Below the rear wall of a driverless carrier the body narrows toward its end. One piece must close this lower part. Heights are from the floor; x is from the centre plane, seen from outside.

- Height: from 30 mm up to the rear wall's lower edge at 182 mm.
- The rear wall's flat is 870 mm wide and lies 600 mm from the vehicle's middle.
- The side walls end 435 mm from the middle; their inner faces are 994 mm apart.
- A sheet-steel ledge, 800 mm wide with its top at 100 mm, is fixed to the outside. A floor sensor inside the ledge, 180 mm wide and 32 to 82 mm high, reaches 4 mm inside the end face. Its lead and a bumper's lead also pass inward.
- A scanner's lead enters at x = 74, height 140, through a grommet for a 14 mm hole.
- 100 a year.

The sensor reaches through the plane of this piece, so the skirt can't be a closed panel. An opening 760 mm wide runs from the lower edge up to 94 mm. It lets the sensor and both leads through, and leaves 20 mm of sheet at each side within the ledge's width. Above it, 3 mm remains below the ledge's own sheet for the joint.

The flanks run in from the side walls at 20° to the direction of travel. At that angle they reach the end face 436 mm from the centre plane, in line with the edge of the wall's flat above.

Everything is one strip of 3 mm S235, 152 mm high, laser-cut and bent twice by 70°. A 14 mm hole takes the scanner's grommet. The skirt is welded to wall, ledge and sides, and coated with the body.

CAD program (CadQuery, mm):

```python
"""Rear skirt. Open behind the rear ledge, where the guide sensor stands."""

import math
import cadquery as cq

SKIN = 3
HALF_W = 500
HALF_L = 600
INNER_W = HALF_W - SKIN
SKIRT_Z = 30
NOTCH_Y, NOTCH_Z = 435, 182  # the cut-back rear corners
TAIL_X, TAIL_Z = 400, 100  # the rear ledge, low enough for its scanner to see someone lying down
PLUG_Z = 40
LEAD_X = 74
GROMMET_HOLE = 14

FRONT = cq.Plane(origin=(0, -HALF_L, 0), xDir=(1, 0, 0), normal=(0, -1, 0))

slant = math.radians(20)
c, s = math.cos(slant), math.sin(slant)
corner = INNER_W - math.tan(slant) * (HALF_L - NOTCH_Y + 3)
end_x, end_y = INNER_W - SKIN * c, 3 - NOTCH_Y + SKIN * s

# Each bend has one centre; the inside radius is one thickness
inner_r, outer_r = SKIN, 2 * SKIN
bend_x = corner - outer_r * math.tan(math.radians(35))
bend_y = outer_r - HALF_L

skirt = (
    cq.Workplane("XY", origin=(0, 0, SKIRT_Z))
    .moveTo(-INNER_W, 3 - NOTCH_Y)
    .lineTo(-bend_x - outer_r * c, bend_y - outer_r * s)
    .tangentArcPoint((-bend_x, -HALF_L), relative=False)
    .lineTo(bend_x, -HALF_L)
    .tangentArcPoint((bend_x + outer_r * c, bend_y - outer_r * s), relative=False)
    .lineTo(INNER_W, 3 - NOTCH_Y)
    .lineTo(end_x, end_y)
    .lineTo(bend_x + inner_r * c, bend_y - inner_r * s)
    .tangentArcPoint((bend_x, SKIN - HALF_L), relative=False)
    .lineTo(-bend_x, SKIN - HALF_L)
    .tangentArcPoint((-bend_x - inner_r * c, bend_y - inner_r * s), relative=False)
    .lineTo(-end_x, end_y)
    .close()
    .extrude(NOTCH_Z - SKIRT_Z)
)

opening = (
    cq.Workplane(FRONT)
    .placeSketch(
        cq.Sketch()
        .rect(2 * TAIL_X - 40, 2 * (TAIL_Z - 2 * SKIN))
        .vertices()
        .fillet(10)
    )
    .extrude(-SKIN)
)
lead_hole = (
    cq.Workplane(FRONT)
    .center(LEAD_X, TAIL_Z + PLUG_Z)
    .circle(GROMMET_HOLE / 2)
    .extrude(-2 * SKIN)
)

result = skirt.cut(opening).cut(lead_hole)
```
